Links an outside slider to the drive inside a housing. Datum: x from the outlet row, y from the housing front, z from its underside.
- Slider: underside z 32, x -8 to 12, y -15 to -1; M3 threads at x 8 and -1, y -11.3 and -4.7. An outlet block hangs below z 28.5 on the pair at x -1.
- Housing slot: z 26.5 to 33.
- Belt: back at z 28.5, y 7 to 13. Its clamp has M2.5 threads at x -16.6 and -11.4, y 15.6.
- Fixed web, prevents rotation: y 21 to 23, top z 25.7; ears above it end travel.
- At the right stop a 13 mm pulley has its axis at x -2, z 23, y 5.5 to 14.5.
- Its motor, at the same stop: screw heads on the web reach forward to y 18.5, from x -10.3, up to z 31.3; the gearbox behind the web starts at x -13.
- Sensor board: back at y 32.9, screws M2.5 at x -28 and -17, z 34.5.
- Loads: 15 N along x, 30 N against the web.
- Dry running; 150 a year.

The arm slides on a steel web without grease, so it is acetal, milled from both sides. Through the slot it is 3.5 mm thick, from z 28.5 to 32, with 2 mm free below and 1 mm above.

A straight arm would run into the pulley at the right stop. This one is cranked left ahead of it. Behind y 6.3 it stays left of x -8.7, while the pulley's flange ends at x -8.5.

The neck's rear corner, at x -8.7, y 18.4, is bevelled by 2 mm. Left square, it would pass only 0.1 mm ahead of the motor's screw heads in the last 1.6 mm before that stop, and the fork's 0.1 mm of play on the web can use this up. The bevel clears the heads by about 0.35 mm at the nearest point, and by 0.28 mm with the play taken up.

The belt clamp under the neck ends at y 18.2, 0.3 mm ahead of the same heads. The fork's play and the 0.2 mm that the clamp's screws have in their holes can use that up, so the clamp's designer is asked for the same 2 mm bevel on its corner.

The underside is the belt's seat. Behind it a fork with a 2.2 mm slot straddles the 2 mm web, and its flanks meet the ears. The 30 N acts about 6.9 mm below the neck's middle. Across the two 2.9 mm clamp-screw holes, the weakest section, that gives 207/9.8 = 21 MPa, which acetal carries.

A post rises to z 38 for the sensor board. It is 6.5 mm thick, and both M2.5 threads go right through.

The model, in build123d:

```python
"""Arm. Reaches from the slider through the slot to belt, guide web and sensor board."""

from build123d import *

UP = (Align.CENTER, Align.CENTER, Align.MIN)
SIDES = (-1, 1)  # left and right, or front and rear
CLEAR = {2.5: 2.9, 3: 3.4, 4: 4.5, 5: 5.5}  # clearance holes for screws
LEAD_IN = 0.4  # at the mouth of the fork
PLATE_T = 2
ARM_LOW, ARM_TOP = 28.5, 32
WEB_Y = 23
ROD_Y = -8
STRIP_Z = 48.3
X_BOARD, X_BOARD_HOLES, X_SENSORS = (18, 53), [(s * 5.5, 31) for s in SIDES], [(0, 41), (0, 48.6)]
X_BOARD_LOW = STRIP_Z - (X_SENSORS[0][1] + X_SENSORS[1][1]) / 2
SLIDER_X = (-8, 12)
SLIDER_D = 14
ARM_SCREWS, BLOCK_SCREWS = [[(x, ROD_Y + s * 3.3) for s in SIDES] for x in (8, -1)]
GRIP_X = -14
GRIP_L = 10.6
GRIP_SCREWS = [(GRIP_X + s * 2.6, 15.6) for s in SIDES]
FORK_X, FORK_Y, FORK_LOW, FORK_TOP, FORK_PLAY = (GRIP_X - GRIP_L / 2, -13.5), 18.4, 21, 26.5, 0.2
POST_Y0, POST_Y1, POST_TOP, ARM_R = 26.4, 32.9, 38, 1.5
CRANK_Y, CRANK_X = (-7, 2, 4.8), -2  # the arm is cranked to the left, ahead of the pulley
NECK_BEVEL = 2  # clears the motor's screw heads at the right stop
SENSOR_X = FORK_X[1] - X_BOARD[0] / 2


def span(x, y, mode=Mode.ADD):
    """A rectangle from x[0] to x[1] and from y[0] to y[1], in the open sketch."""
    with Locations((sum(x) / 2, sum(y) / 2)):
        Rectangle(abs(x[1] - x[0]), abs(y[1] - y[0]), mode=mode)


def drill(points, way, d, depth, core=None, deeper=0):
    """Holes from points along way, in the open part; a blind thread has its core hole deeper."""
    with Locations(*[Plane(p, z_dir=way) for p in points]):
        Cylinder(d / 2, depth, align=UP, mode=Mode.SUBTRACT)
        if core:
            Cylinder(core / 2, depth + deeper, align=UP, mode=Mode.SUBTRACT)


SLIDER_Y = (ROD_Y - SLIDER_D / 2, ROD_Y + SLIDER_D / 2)
NECK_X = (GRIP_X - GRIP_L / 2, GRIP_X + GRIP_L / 2)
POST_X = (SENSOR_X - X_BOARD[0] / 2, FORK_X[1])
ARM_BOARD_HOLES = [(SENSOR_X + x, X_BOARD_LOW + z) for x, z in X_BOARD_HOLES]

plan = [(SLIDER_X[0], SLIDER_Y[0]), (SLIDER_X[1], SLIDER_Y[0]), (SLIDER_X[1], SLIDER_Y[1]), (CRANK_X, CRANK_Y[2]), (NECK_X[1], CRANK_Y[2]), (NECK_X[1], FORK_Y), (FORK_X[1], FORK_Y),
        (FORK_X[1], POST_Y1), (POST_X[0], POST_Y1), (POST_X[0], POST_Y0), (FORK_X[0], POST_Y0), (FORK_X[0], CRANK_Y[1]), (SLIDER_X[0], CRANK_Y[0])]
with BuildPart() as arm:
    with BuildSketch(Plane.XY.offset(FORK_LOW)):
        Polygon(*plan, align=None)
        fillet([vertices().sort_by_distance(plan[k])[0] for k in (4, 6, 10, 12)], ARM_R)
        chamfer(vertices().sort_by_distance(plan[5])[0], NECK_BEVEL)
    extrude(amount=POST_TOP - FORK_LOW)
    with BuildSketch(Plane.YZ):
        span((SLIDER_Y[0], POST_Y0), (ARM_TOP, POST_TOP))
        span((SLIDER_Y[0], FORK_Y), (FORK_LOW, ARM_LOW))
        with Locations((WEB_Y - PLATE_T / 2, FORK_LOW)):  # the fork, with its lead-in
            Rectangle(PLATE_T + FORK_PLAY, 2 * (FORK_TOP - FORK_LOW))
            RegularPolygon((PLATE_T + FORK_PLAY) / 2 + LEAD_IN, 4)
    extrude(amount=2 * X_BOARD[0], both=True, mode=Mode.SUBTRACT)
    drill([(x, y, ARM_LOW) for x, y in ARM_SCREWS + BLOCK_SCREWS], (0, 0, 1), CLEAR[3], ARM_TOP - ARM_LOW)
    drill([(x, y, ARM_LOW) for x, y in GRIP_SCREWS], (0, 0, 1), CLEAR[2.5], ARM_TOP - ARM_LOW)
    drill([(x, POST_Y1, z) for x, z in ARM_BOARD_HOLES], (0, -1, 0), 2.5, POST_Y1 - POST_Y0)

result = arm.part
```
